This inner frame of a rolling toy spider (100,000 a year) closes the belly and carries the works; places are x/y/z in mm from the floor under the steering axis, y rearward. It screws on to Ø4.4 bosses at ±7.1/−19.4/22.5 and ±23/57/22.5, keeps down Ø3.6 leg trunnions at ±13.7/−17.8/16, ±21/−8.2/16, ±22.4/3/16 and ±19.6/12.7/16 (legs pointing 52.5 and 22 degrees forward, then 0.5 and 17 rearward, of sideways), and holds an Ø11.4 gear journal at 0/0, Ø2 gear pins at −10.3/3.8 and 0/11, a gearbox cover at height 34.6 (screws at 2.5/−11.7 and ±14/37, dowel holes at 10.4/−3.8 and −13/25.3), a size 130 motor (front 0/23/39), a 12.7 × 6.9 switch at 19.8/45/25.5, board seats at ±20.5/64.5/35, contacts at ±12/29.4/29.7 and ±7.35/82.8/37.5, and two AA cells at ±7.35/26/21.1. It lets the belly's Ø7.2 post through at 0/−21.5, takes the Ø4.4 boss and screw of the spider's back at 0/74.8/47, and bears the ring of a leg cam, Ø26.4 to 28 about 0/0, on its underside at 22.5. It also keeps a nut in its pocket at 0/20/12.7, and passes 45 N from a hand at 0/74.8/47 to door ribs, 1.2 × 4, at ±15.8/57.5/13.8.

One moulding places gear pins, motor and cells, so they share one set of tolerances. ABS is stiff and holds its size.

- A 1.4 mm deck at height 22.5 is the base. The gearbox rises from it and the cell bay opens below it, so nearly everything opens up or down with 0.6 degrees of draft.
- Two fingers over each leg hold its trunnions. A rib, 1.2 thick and up to 6 high, ties them to the gearbox wall.
- The gear pins press into 1.98 mm holes. The gear journal runs in an 11.6 mm collar.
- Six crush ribs hold the switch while the frame is lowered.
- A short tube reaches down over the nut.
- The bay's sides run down to 13.8 and meet the door ribs. About 0.8 × 4 mm overlaps on each side: 45 / (2 × 0.8 × 4) = 7 MPa, low for ABS.
- One side is cut away from y 37 to 53, to lift a cell out.

The model, in FreeCAD:

```python
"""Chassis. Leg retainer, gearbox floor, motor cradle and cell bay in one"""

import math
import FreeCAD as App
import Part
from FreeCAD import Vector

DRAFT = 0.6
WALL = 1.4
SIDES = (1, -1)
PIVOT_Z = 16
LEGS = {
    "Front leg": dict(pivot=(13.7, -17.8), heading=-52.5),
    "Second leg": dict(pivot=(21, -8.2), heading=-22),
    "Third leg": dict(pivot=(22.4, 3), heading=0.5),
    "Hind leg": dict(pivot=(19.6, 12.7), heading=17),
}
TRUNNION_D = 3.6
CHEEK_IN = 2.2
CHEEK_OUT = 3.6
RUN = 0.2  # play of moulded bearings, on the diameter
PRESS_D = 1.98  # for the gear pins
LEAD_IN = 0.5
MODULE = 0.5
PINION, GEAR = (10, 0.3), (34, -0.3)  # of all three spur stages, which keep a contact ratio of 1 with 0.23 of play; the motor has the same pinion
CROWN_DISC_D = 17.4
CENTRES, LAY_ANGLE = MODULE * (PINION[0] + GEAR[0]) / 2, 160
CROWN_AT, LAY_AT = (0, CENTRES), (CENTRES * math.cos(math.radians(LAY_ANGLE)), CENTRES * math.sin(math.radians(LAY_ANGLE)))
LAY_Z = (26.2, 29.2)  # underside of the pinion, of the wheel
CROWN_Z = (31.6, 34.6)
LAY_PIN_Z = 23.3
CROWN_PIN_Z = 27.8
CAM_GEAR_Z = (26.1, 29)
CAM_JOURNAL_D = 11.4
MOTOR_Y, MOTOR_Z = 23, 39
MOTOR_D = 20.1
MOTOR_FLATS = 15.1
MOTOR_L = 25
MOTOR_BOSS = 6.1
SADDLE_W, SADDLE_R = 8.6, MOTOR_BOSS / 2 + 0.02  # chassis and cover close round the motor's boss
DECK_Z, DECK_R = 22.5, 23.7
DECK_TOP = DECK_Z + WALL
DECK_RIB = (17, 1.2, 6)  # over each leg: length, thickness, height
GEAR_ROOM_R = 9.3
COVER_Z = 34.6
CELL_X = 7.35
BAY_X, BAY_Y, BAY_WALL = 14.8, (24.8, 79.2), 1.2
BAY_RIM_Z, BAY_END_Z, BAY_ROOF_Z = 13.8, 18.5, 28.5
BAY_TOP, BAY_SIDES_Y = BAY_ROOF_Z + BAY_WALL, (31, 70)  # the sides reach down to the door over that stretch
FINGER_GAP_Y = (37, 53)  # in one side, to lift a cell out
CRADLE_Y = (33, 42.2)
DOWELS, DOWEL_D, DOWEL_L = [(10.4, -3.8), (-13, 25.3)], 2.4, 6  # they enter the cover before the shafts do
HUB_D, CORE_D = 4.2, 2  # bosses for the gear pins; cores under the tall posts
LEAF_W = 4.5
BRIDGE_PEG = (12, 29.4)
BRIDGE_Y = (27.6, 31.2)
PEG_D = 1.6
SPRING_SCREW_Y = 82.8
SPRING_FOOT_Z = 37.5
SPRING_WINDOW_L = 5.6
BOARD_Y = 61
BOARD_Z = 35
BOARD_HOLE = (20.5, 3.5)
PILOT_D = 1.6
CLEAR_D = 2.3
BOSS_D = 4.4
HEAD_ROOM_D = 4.6
SCREW_L, PILOT_ROOM = 8, 0.6  # the hole goes so much deeper than the tip
CHASSIS_SCREWS = [(s * x, y) for x, y in ((7.1, -19.4), (23, 57)) for s in SIDES]
COVER_SCREWS, COVER_EAR = [(2.5, -11.7), (14, 37), (-14, 37)], 2.4
FRONT_SCREW, REAR_SCREW = (0, -21.5, 24), (0, 74.8, 47)  # where the back's bosses stand
TUBE_D = 7.2
DOOR_SCREW = (0, 20, 11.5)
NUT_H = 1.6
NUT_Z = 12.7
SWITCH_AT = (19.8, 45, 25.5)
SWITCH_BODY = (12.7, 6.9, 8)
SWITCH_PITCH = 4.7
CRUSH_R, CRUSH = 0.5, 0.03  # ribs that grip the switch in its pocket


def rib(x0, x1, y0, y1, z0, z1, draft=DRAFT):
    """The rectangle at z0, drawn to z1 and narrowing on the way."""
    a, b, high = abs(x1 - x0) / 2, abs(y1 - y0) / 2, abs(z1 - z0)
    slope = high * math.tan(math.radians(draft))
    block = Part.makeWedge(-a, 0, -b, -b + slope, -a + slope, a, high, b, b - slope, a - slope)
    block.Placement = App.Placement(Vector((x0 + x1) / 2, (y0 + y1) / 2, z0), App.Rotation(Vector(1, 0, 0), 90 if z1 > z0 else -90))
    return block


def over_slope(x, y, z, degrees):
    """What is cut off a rib along x to slope its top down through that point."""
    place = App.Placement(Vector(x, y, z), App.Rotation(Vector(0, 1, 0), degrees))
    return Part.makeBox(33, 4, 10, Vector(-25, -2, 0)).transformed(place.toMatrix())


def post(at, d, z0, z1, draft=DRAFT):
    """A round boss or hole from z0 to z1, where it is narrowest and d across."""
    base, way, high = Vector(at[0], at[1], z0), Vector(0, 0, z1 - z0), abs(z1 - z0)
    if not draft:
        return Part.makeCylinder(d / 2, high, base, way)
    return Part.makeCone(d / 2 + high * math.tan(math.radians(draft)), d / 2, high, base, way)


def pilot(at, z0, z1):
    """A hole for a screw, with a lead-in at its mouth z0."""
    mouth = Part.makeCone(PILOT_D / 2 + 0.3, PILOT_D / 2 - 0.1, 0.4, Vector(at[0], at[1], z0), Vector(0, 0, z1 - z0))
    return post(at, PILOT_D - 0.06, z0, z1).fuse(mouth)


def lead_in(at, d, z, way, size=LEAD_IN):
    """The countersink of a hole d across that opens at z and runs on up (way 1) or down (-1)."""
    return Part.makeCone(d / 2 + size, d / 2 - 0.1, size + 0.1, Vector(at[0], at[1], z), Vector(0, 0, way))


def peg(at, d, z0, z1):
    """It is d across at its foot z0, and pointed."""
    top = d - 2 * (z1 - z0 - 2 * LEAD_IN) * math.tan(math.radians(DRAFT))
    point = Part.makeCone(top / 2, top / 2 - 0.4, 2 * LEAD_IN, Vector(at[0], at[1], z1 - 2 * LEAD_IN))
    return post(at, top, z0, z1 - 2 * LEAD_IN).fuse(point)


def rounded_plate(y, long, wide, radius):
    """A piece of the deck with rounded corners, centred on x = 0 and y."""
    plate = Part.makeBox(long, wide, WALL, Vector(-long / 2, y - wide / 2, DECK_Z))
    return plate.makeFillet(radius, [e for e in plate.Edges if e.BoundBox.ZLength > WALL / 2])


def hip(name, side):
    """A leg's pivot: x out along the leg, z up."""
    x, y = LEGS[name]["pivot"]
    return App.Placement(Vector(side * x, y, PIVOT_Z), App.Rotation(Vector(0, 0, 1), 90 + side * (LEGS[name]["heading"] - 90)))


def at_hips(shape):
    return [shape.transformed(hip(name, side).toMatrix()) for name in LEGS for side in SIDES]


def motor_room(grow, y0, y1):
    """The motor's outline, so much larger all round, from y0 to y1."""
    high = MOTOR_FLATS + 2 * grow
    barrel = Part.makeCylinder(MOTOR_D / 2 + grow, y1 - y0, Vector(0, y0, MOTOR_Z), Vector(0, 1, 0))
    return barrel.common(Part.makeBox(2 * MOTOR_D, y1 - y0 + 2, high, Vector(-MOTOR_D, y0 - 1, MOTOR_Z - high / 2)))


def boss_seat():
    """The lower half of the seat for the motor's boss, open upward."""
    y, top = MOTOR_Y - 3, MOTOR_Z + 6
    wide = SADDLE_R + 6 * math.tan(math.radians(1))
    left, right = Vector(-SADDLE_R, y, MOTOR_Z), Vector(SADDLE_R, y, MOTOR_Z)
    arc = Part.Arc(left, Vector(0, y, MOTOR_Z - SADDLE_R), right).toShape()
    sides = Part.makePolygon([right, Vector(wide, y, top), Vector(-wide, y, top), left])
    return Part.Face(Part.Wire([arc, *sides.Edges])).extrude(Vector(0, 4, 0))


def tall_posts():
    """Where the board's and the spring contacts' screws stand, and the height of their seats."""
    return [*[((side * BOARD_HOLE[0], BOARD_Y + BOARD_HOLE[1]), BOARD_Z) for side in SIDES], *[((side * CELL_X, SPRING_SCREW_Y), SPRING_FOOT_Z) for side in SIDES]]


def switch_pocket():
    """With a lead-in and six crush ribs, so that the switch stays in it while the chassis is lowered."""
    (x, y, z), (long, wide, _) = SWITCH_AT, SWITCH_BODY
    x0, x1, y0, y1 = x - wide / 2 - 0.15, x + wide / 2 + 0.15, y - long / 2 - 0.15, y + long / 2 + 0.15
    off = CRUSH_R - CRUSH
    ribs = [*[(x + a * (wide / 2 + off), y + b * long / 3) for a in SIDES for b in SIDES], *[(x, y + b * (long / 2 + off)) for b in SIDES]]
    room = rib(x0, x1, y0, y1, z - 7, z).fuse(rib(x0 + 0.05, x1 + 0.4, y0 - 0.4, y1 + 0.4, z - 6, z - 5, 30))
    for at in ribs:
        tip = Part.makeCone(CRUSH_R, 0.2, 1.2, Vector(at[0], at[1], z - 3.5), Vector(0, 0, -1))
        room = room.cut(post(at, 2 * CRUSH_R, z, z - 3.5, 0).fuse(tip))
    return room


def chassis_hollows():
    """The cell bay, the rear screw's tube, the switch pocket, the collars and the posts' cores, all open downward. The front collars are the close ones."""
    slope = math.tan(math.radians(DRAFT)) * (BAY_ROOF_Z - 10)
    collars = [(at, BOSS_D + (RUN if at[1] > 0 else RUN / 2)) for at in CHASSIS_SCREWS]
    return [rib(-BAY_X - slope, BAY_X + slope, BAY_Y[0] - slope, BAY_Y[1] + slope, 10, BAY_ROOF_Z), post(REAR_SCREW, HEAD_ROOM_D, BAY_ROOF_Z - 1, REAR_SCREW[2] - WALL), switch_pocket(),
            *[post(at, d, DECK_Z - 2, DECK_Z).fuse(lead_in(at, d, DECK_Z - 1.2, 1, 0.3)) for at, d in collars],
            post(CROWN_AT, CORE_D, DECK_Z - 1, CROWN_PIN_Z - BAY_WALL),
            *[post(at, CORE_D, DECK_Z - 1, top - SCREW_L - BAY_WALL) for at, top in [*tall_posts(), (COVER_SCREWS[0], COVER_Z + COVER_EAR - PILOT_ROOM)]]]


bay_x, front, rear = BAY_X + BAY_WALL + 0.1, BAY_Y[0] - BAY_WALL - 0.1, BAY_Y[1] + BAY_WALL + 0.1
(sx, sy, sz), (long, wide, _) = SWITCH_AT, SWITCH_BODY
pocket = (BAY_X, sx + wide / 2 + WALL, sy - long / 2 - WALL, sy + long / 2 + WALL)
gears, motor_end = ((0, 0), LAY_AT, CROWN_AT), MOTOR_Y + MOTOR_L

# deck
chassis = Part.makeCylinder(DECK_R, WALL, Vector(0, 0, DECK_Z))
ear = Part.makeBox(4.4, 2 * CHEEK_OUT + 0.3, WALL, Vector(-3.2, -CHEEK_OUT - 0.15, DECK_Z - PIVOT_Z))
chassis = chassis.fuse([
    *at_hips(ear),
    Part.makeBox(2 * BAY_X, 9, WALL, Vector(-BAY_X, BAY_Y[0] - 9.5, DECK_Z)),
    rounded_plate(BOARD_Y, 2 * CHASSIS_SCREWS[2][0] + 7.2, 15.4, 3),
    rounded_plate(SPRING_SCREW_Y - 1, 2 * CELL_X + 5.4, 7.4, 2),
    *[Part.makeCylinder(3.55, WALL, Vector(x, y, DECK_Z)) for x, y in CHASSIS_SCREWS],
]).removeSplitter()

# fingers that hold the trunnions down, and collars that centre it on the belly's bosses
fingers = []
for side in SIDES:
    fingers += at_hips(rib(-1.1, 1.1, side * CHEEK_IN, side * CHEEK_OUT, DECK_Z - PIVOT_Z, TRUNNION_D / 2 + RUN))
chassis = chassis.fuse(fingers).removeSplitter()
chassis = chassis.fuse([post(at, BOSS_D + RUN + 2.1, DECK_Z, DECK_Z - 1.2) for at in CHASSIS_SCREWS]).removeSplitter()

# tube that keeps the door's nut in its pocket
tube = post(DOOR_SCREW, BOSS_D, DECK_Z, NUT_Z + NUT_H + 0.1).cut(post(DOOR_SCREW, CLEAR_D, NUT_Z, DECK_Z))
chassis = chassis.fuse(tube).removeSplitter()

# ribs that carry the fingers' load to the gearbox
length, thick, high = DECK_RIB
foot = DECK_TOP - PIVOT_Z
brace = rib(-length, 0.6, -thick / 2, thick / 2, foot, foot + high).cut(over_slope(0.6, 0, foot + 0.8, 23))
chassis = chassis.fuse(at_hips(brace)).removeSplitter()

# cell bay and switch pocket
chassis = chassis.fuse([
    rib(-bay_x, bay_x, front, rear, DECK_Z, BAY_TOP),
    rib(-bay_x, bay_x, front, rear, DECK_Z, BAY_END_Z),
    rib(-bay_x, bay_x, *BAY_SIDES_Y, DECK_Z, BAY_RIM_Z),
]).removeSplitter()
chassis = chassis.cut(rib(-bay_x - 1, -BAY_X + 1, *FINGER_GAP_Y, BAY_RIM_Z - 1, BAY_END_Z + 2))
chassis = chassis.fuse([rib(*pocket, DECK_Z, sz + BAY_WALL), rib(*pocket, DECK_Z, sz - 6)]).removeSplitter()

# gearbox
chassis = chassis.fuse([
    *[post(at, 2 * (GEAR_ROOM_R + BAY_WALL), DECK_TOP, COVER_Z) for at in gears],
    rib(-GEAR_ROOM_R - 1.5, GEAR_ROOM_R + 1.5, CROWN_AT[1], MOTOR_Y + 0.05, DECK_TOP, COVER_Z),
    post(COVER_SCREWS[0], BOSS_D, DECK_TOP, COVER_Z),
    rib(-GEAR_ROOM_R - 1.4, GEAR_ROOM_R + 1.4, MOTOR_Y - 1, front + 0.5, DECK_TOP, BAY_TOP),
]).removeSplitter()
for at, z in zip(DOWELS, (DECK_TOP, BAY_TOP)):
    chassis = chassis.fuse([post(at, DOWEL_D + 1, z, COVER_Z), peg(at, DOWEL_D, COVER_Z, COVER_Z + DOWEL_L)]).removeSplitter()
chassis = chassis.cut([
    *[post(at, 2 * GEAR_ROOM_R - 0.2, COVER_Z + 1, DECK_TOP) for at in gears],
    rib(-GEAR_ROOM_R - 0.1, GEAR_ROOM_R + 0.1, CROWN_AT[1], MOTOR_Y - WALL, COVER_Z + 1, DECK_TOP),
]).removeSplitter()

# bosses for the pins, collar for the cam gear, and a steady under the crown where the pinion presses on it
chassis = chassis.fuse([
    post(LAY_AT, HUB_D, DECK_TOP, LAY_Z[0] - 0.1),
    post(CROWN_AT, HUB_D, DECK_TOP, CROWN_Z[0] - 0.05),
    post((0, 0), CAM_JOURNAL_D + RUN + 2 * BAY_WALL, DECK_TOP, CAM_GEAR_Z[0] - 0.05),
    rib(-0.6, 0.6, CROWN_AT[1] + CROWN_DISC_D / 2 - 2, MOTOR_Y - 1, DECK_TOP, CROWN_Z[1] - 0.05),
]).removeSplitter()
chassis = chassis.cut(post((0, 0), 2 * GEAR_ROOM_R - 0.35, COVER_Z, CAM_GEAR_Z[0] - 0.05)).removeSplitter()

# saddle for the motor's boss, cradle and end stop
saddle = rib(-SADDLE_W / 2, SADDLE_W / 2, MOTOR_Y - WALL + 0.05, MOTOR_Y - 0.1, COVER_Z, MOTOR_Z - 0.2).cut(boss_seat())
chassis = chassis.fuse([
    saddle,
    *[rib(-MOTOR_D / 2 - 0.55, MOTOR_D / 2 + 0.55, y - BAY_WALL / 2, y + BAY_WALL / 2, BAY_TOP, COVER_Z) for y in CRADLE_Y],
    rib(-4, 4, motor_end + 0.25, motor_end + 1.5, BAY_TOP, COVER_Z),
]).removeSplitter()
chassis = chassis.cut(motor_room(0.02, MOTOR_Y + 2, motor_end - 1))

# posts and pegs
chassis = chassis.fuse([
    *[post(at, BOSS_D, BAY_TOP - 1, COVER_Z) for at in COVER_SCREWS[1:]],
    *[post(at, BOSS_D, DECK_TOP, top) for at, top in tall_posts()],
    *[peg((side * BRIDGE_PEG[0], BRIDGE_PEG[1]), PEG_D, BAY_TOP, BAY_TOP + 2) for side in SIDES],
    post(REAR_SCREW, TUBE_D, BAY_TOP, REAR_SCREW[2] + 1),
]).removeSplitter()
chassis = chassis.cut(chassis_hollows()).removeSplitter()

# holes for the cam's gear, the pins and the screws
pins = ((LAY_AT, LAY_PIN_Z, LAY_Z[0] - 0.1), (CROWN_AT, CROWN_PIN_Z, CROWN_Z[0] - 0.05))
chassis = chassis.cut([
    post((0, 0), CAM_JOURNAL_D + RUN, CAM_GEAR_Z[0], DECK_Z),
    lead_in((0, 0), CAM_JOURNAL_D + RUN, CAM_GEAR_Z[0] - 0.05, -1, 0.35),
    post(FRONT_SCREW, TUBE_D + 0.6, DECK_Z - 2, DECK_TOP + 1, 0),
    *[post(at, PRESS_D, z, top, 0).fuse(lead_in(at, PRESS_D, top, -1, 0.3)) for at, z, top in pins],
    *[post(at, CLEAR_D, DECK_Z - 1, DECK_TOP + 1, 0) for at in CHASSIS_SCREWS],
    post(REAR_SCREW, CLEAR_D, 40, 50, 0),
    post(REAR_SCREW, BOSS_D + RUN, REAR_SCREW[2] + 2, REAR_SCREW[2]),
    *[pilot(at, COVER_Z, COVER_Z + COVER_EAR - SCREW_L - PILOT_ROOM) for at in COVER_SCREWS],
    *[pilot(at, top, top - SCREW_L - 0.2) for at, top in tall_posts()],
])

# windows for the switch's terminals and the contacts' leaves
chassis = chassis.cut([
    rib(sx - 1.2, sx + 1.2, sy - SWITCH_PITCH - 1.2, sy + SWITCH_PITCH + 1.2, sz - 1, sz + 2, 0),
    *[rib(side * CELL_X - LEAF_W / 2 - 0.3, side * CELL_X + LEAF_W / 2 + 0.3, y0, y1, BAY_ROOF_Z - 1, BAY_TOP + 1, 0)
      for side in SIDES for y0, y1 in ((BAY_Y[0], BRIDGE_Y[0] - 0.2), (BAY_Y[1] - SPRING_WINDOW_L, BAY_Y[1]))],
])

result = chassis.removeSplitter()
Part.show(result)
```
